Needed: the fixed half of a capacitive sensor that reads a moving table to nanometres. Millimetres from the point opposite the target's centre; x across, y toward the base.
- Target: an earthed steel face, 12 x 8, parallel at 0.65. It moves between 0.2 and 1.1.
- Capacitance about 0.5 pF at 0.65.
- Behind it is a steel holder, 8 high (y -4 to 4). A groove in it, x -5 to -1.8, runs from y -0.6 to the lower edge and gives 1.4 of free depth.
- A 0.5 mm coax arrives from the -x side, below the holder and behind the probe. The controller drives its screen at the core's potential. Both must be solderable with the holder in place.
- Room: 12.8 wide, down to y 7.7.
- 200 a year, at 10 to 40 °C.

Alumina insulates and keeps its shape. A plate 12 x 10 x 1.5 mm is sawn and diamond-cut from fired stock, lapped parallel and metallised, so no die is needed.

The electrode is 8.4 x 4.4 mm with rounded corners, about 36 mm², which gives 0.49 pF at 0.65 mm. A groove 0.3 mm wide and deep parts it from the metal round it. That metal joins the driven screen and acts as a guard, keeping the field at the electrode's edge straight. It is 1.5 mm wide at the top and sides, more than the widest gap.

The plate reaches 2 mm below the holder, so an iron can get at the pads on its back. Two 0.5 mm metallised holes lead there. The guard's comes out on this skirt. The electrode's comes out at x -3.4, y 1, over the holder's groove, where its track runs down clear of the steel.

The part in CadQuery (millimetres):

```python
"""Sensor probe. A groove parts the metallised face into electrode and guard ring. Metallised holes and a track lead them to two pads
on the back of the skirt, where an iron reaches them once the holder is clamped."""

import cadquery as cq

MECH_H = 8
PLATE_W = 12
PLATE_T = 1.5
ELECTRODE_W, ELECTRODE_H, ELECTRODE_R, GUARD_GAP = 8.4, 4.4, 1, 0.3
VIA_D, VIA_X, ELECTRODE_VIA, GUARD_X, SKIRT = 0.5, -3.4, 1, -5, 2  # the skirt reaches below the holder

electrode = (
    cq.Workplane("XY", origin=(0, 0, PLATE_T - GUARD_GAP))
    .rect(ELECTRODE_W, ELECTRODE_H)
    .extrude(GUARD_GAP)
    .edges("|Z")
    .fillet(ELECTRODE_R)
)
groove = (
    cq.Workplane("XY", origin=(0, 0, PLATE_T - GUARD_GAP))
    .rect(ELECTRODE_W + 2 * GUARD_GAP, ELECTRODE_H + 2 * GUARD_GAP)
    .extrude(GUARD_GAP)
    .edges("|Z")
    .fillet(ELECTRODE_R + GUARD_GAP)
    .cut(electrode)
)

probe = (
    cq.Workplane("XY", origin=(0, SKIRT / 2, 0))
    .box(PLATE_W, MECH_H + SKIRT, PLATE_T, centered=(True, True, False))
    .cut(groove)
    .faces(">Z")
    .workplane(origin=(0, 0, PLATE_T))
    .pushPoints([(VIA_X, ELECTRODE_VIA), (GUARD_X, (MECH_H + SKIRT) / 2)])
    .hole(VIA_D)
)

result = probe
```
